- Holds the rider's emergency stop beside the right thigh, to be hit with the palm from above.
- Button: 22 mm body for a panel of up to 5 mm; collar 29.5, head 40. Behind the panel go a ring nut, 29 dia., and contact blocks, 30 x 38 in plan, reaching 47 below the panel's top.
- Panel between 190 and 220 above the steel floor.
- The seat cushion's side is 60 from the button's axis. The seat is fitted later, so hands can reach in from there first.
- A 5 mm cable rises from the floor straight under the button.
- A panicked blow: 300 N.
- 80 a year, indoors.

The nut and contacts have to be fitted by hand from behind the panel. The console is therefore a channel, open toward the seat, which hides the opening once it is in place.

It is one piece of S235 sheet, 2.66 thick, laser cut and folded: a back, two sides and a top flap. Inside it measures 56 x 70, enough for fingers round the contact blocks, and its top is 203 above the floor. The foot is welded down.

The flap hangs on a single bend, 28 from the button's axis. A blow of 300 N makes 8.4 N m there, and the bend, 65 mm wide between those of the sides, takes it with 110 MPa, under half of yield. So the flap needs no weld at its sides, only a 0.4 gap to fold. The button sits in a 22.3 hole. A twist releases it, and in a plain round hole only the nut's grip would keep its body from turning along. The hole therefore has the key notch of a 22 mm mounting, 3.2 wide and reaching 13 from the axis. It points toward one of the two sides, so that the contact blocks lie along the 70.

The model, in CadQuery:

```python
"""Stop console. A channel that is open toward the seat, with a flap on top for the rider's stop."""

import cadquery as cq

SHEET = 2.66
BUTTON_HOLE = 22.3
KEY_NOTCH = (3.2, 13)  # of a 22 mm mounting: width, and reach from the middle
CONSOLE = (56, 70, 200)

(x, y), height, gap = (side / 2 for side in CONSOLE[:2]), CONSOLE[2], 0.4
radius = SHEET  # inside the bends
outer = radius + SHEET

# The channel; its front wall ends where the top bend begins
channel = (
    cq.Workplane("XY")
    .moveTo(-x, -y - SHEET)
    .lineTo(x - radius, -y - SHEET)
    .tangentArcPoint((outer, outer))
    .lineTo(x + SHEET, y - radius)
    .tangentArcPoint((-outer, outer))
    .lineTo(-x, y + SHEET)
    .lineTo(-x, y)
    .lineTo(x - radius, y)
    .tangentArcPoint((radius, -radius))
    .lineTo(x, -y + radius)
    .tangentArcPoint((-radius, -radius))
    .lineTo(-x, -y)
    .close()
    .extrude(height - gap)
    .cut(
        cq.Workplane("XY")
        .box(2 * outer, 2 * (y + outer), 2 * outer, centered=(False, True, False))
        .translate((x - radius, 0, height - radius))
    )
)

# The front wall with the flap bent from it
front = (
    cq.Workplane("XZ")
    .moveTo(-x, height + SHEET)
    .lineTo(x - radius, height + SHEET)
    .tangentArcPoint((outer, -outer))
    .lineTo(x + SHEET, 0)
    .lineTo(x, 0)
    .lineTo(x, height - radius)
    .tangentArcPoint((-radius, radius))
    .lineTo(-x, height)
    .close()
    .extrude(y - radius, both=True)
)

# The flap is wider than its bend
flap = (
    cq.Workplane("XY")
    .box(2 * x - radius, 2 * (y - gap), SHEET, centered=(False, True, False))
    .translate((-x, 0, height))
)

result = (
    channel.union(front.union(flap))
    .faces(">Z")
    .workplane(origin=(0, 0, 0))
    .hole(BUTTON_HOLE, SHEET)
    .moveTo(0, KEY_NOTCH[1] / 2)
    .rect(*KEY_NOTCH)  # keeps the button from turning
    .cutBlind(-SHEET)
)
```
